Please design the lower part of the rear wall of an outdoor switchgear box; 1,500 a year. Heights count from the mounting feet, depths from the box's middle plane.

The upper rear wall is 3 mm sheet with its outer face at depth 102. It ends at height 110, where your part is butt-welded to it; a pan covers the seam later. The end walls stand 886 apart and will be cut to your section. A frame 5 thick, at heights 40 to 45, is welded to your inner face at depth 105. A relay lies flat against the inside at depth 99, from height 75 upward.

Below the frame hangs a gasketed cover, whose lowest fitting is at height 28. Driving rain must not reach its joint. People lift the box by hand, so they will touch the free edge.

The wall has to sit at depth 99 inside for the relay and at 105 for the frame, so the sheet needs a 6 mm step outward. I put this joggle between heights 48 and 71. That keeps the wall flat behind the relay, and the frame meets a straight face below the bends.

The sheet is 3 mm thick like the upper wall, so the butt weld can be dressed flush, and of stainless 304, which needs no paint in the rain. The blank is laser-cut and folded with two bends of about 15°, inside radius 3. At 1,500 a year that needs no special die.

The skirt runs down to height 28, level with the cover's lowest fitting, so water drips off below the gasket. Its outer face is at 108. Both long edges at the bottom are broken by 0.4 mm for the hands that meet them. The piece is 886 long and 82 high.

The part in build123d (millimetres):

```python
"""Rear skirt."""

import math
from build123d import *

SHEET = 3
BOX_L = 892
BOX_W = 204
SKIRT_W, SKIRT_Z, JOGGLE = 216, 28, (48, 71)
WALL = BOX_W / 2
EDGE_BREAK = 0.4  # on the long sheets' cut edges that a hand meets
REAR_SEAM = 110  # butt weld under the rear pan, as the brake can't fold both walls at full height


def rounded(corners):
    """A face through corners (u, v) or (u, v, radius)."""
    spots = [Vector(c[0], c[1]) for c in map(tuple, corners)]
    radii = [c[2] if isinstance(c, tuple) and len(c) > 2 else 0 for c in corners]
    bends = []
    for k, (spot, radius) in enumerate(zip(spots, radii)):
        back, on = (spots[k - 1] - spot).normalized(), (spots[(k + 1) % len(spots)] - spot).normalized()
        half = math.radians(back.get_angle(on)) / 2
        leg, crown = radius / math.tan(half), radius / math.sin(half) - radius
        bends.append([spot + back * leg, spot + (back + on).normalized() * crown, spot + on * leg] if radius else [spot])
    return joined_up(bends)


def joined_up(bends):
    """A face from arcs (three points) and corners (one), with straight lines between them."""
    edges = []
    for bend, after in zip(bends, bends[1:] + bends[:1]):
        if len(bend) == 3:
            edges.append(Edge.make_three_point_arc(*bend))
        if (after[0] - bend[-1]).length > 1e-6:
            edges.append(Edge.make_line(bend[-1], after[0]))
    face = Face(Wire(edges))
    return face if face.normal_at().Z > 0 else -face


def break_lowest(part, size):
    """Breaks the long cut edges at the bottom of a folded sheet; with a size of 0 they stay as cut."""
    if size:
        chamfer(part.edges().filter_by(Axis.X).group_by(Axis.Z)[0], size)


def wall_section(top):
    """The rear wall from its inner face at top, down round the skirt, and up its outer face."""
    skirt, mitre = SKIRT_W / 2, SHEET * math.tan(math.atan2(SKIRT_W / 2 - WALL, JOGGLE[1] - JOGGLE[0]) / 2)
    return [(WALL - SHEET, top, 0), (WALL - SHEET, JOGGLE[1] - mitre, 2 * SHEET), (skirt - SHEET, JOGGLE[0] - mitre, SHEET), (skirt - SHEET, SKIRT_Z, 0),
            (skirt, SKIRT_Z, 0), (skirt, JOGGLE[0], 2 * SHEET), (WALL, JOGGLE[1], SHEET), (WALL, top, 0)]


edge = EDGE_BREAK

with BuildPart() as part:
    extrude(Plane.YZ * rounded(wall_section(REAR_SEAM)), BOX_L / 2 - SHEET, both=True)
    break_lowest(part, edge)

result = part.part
```
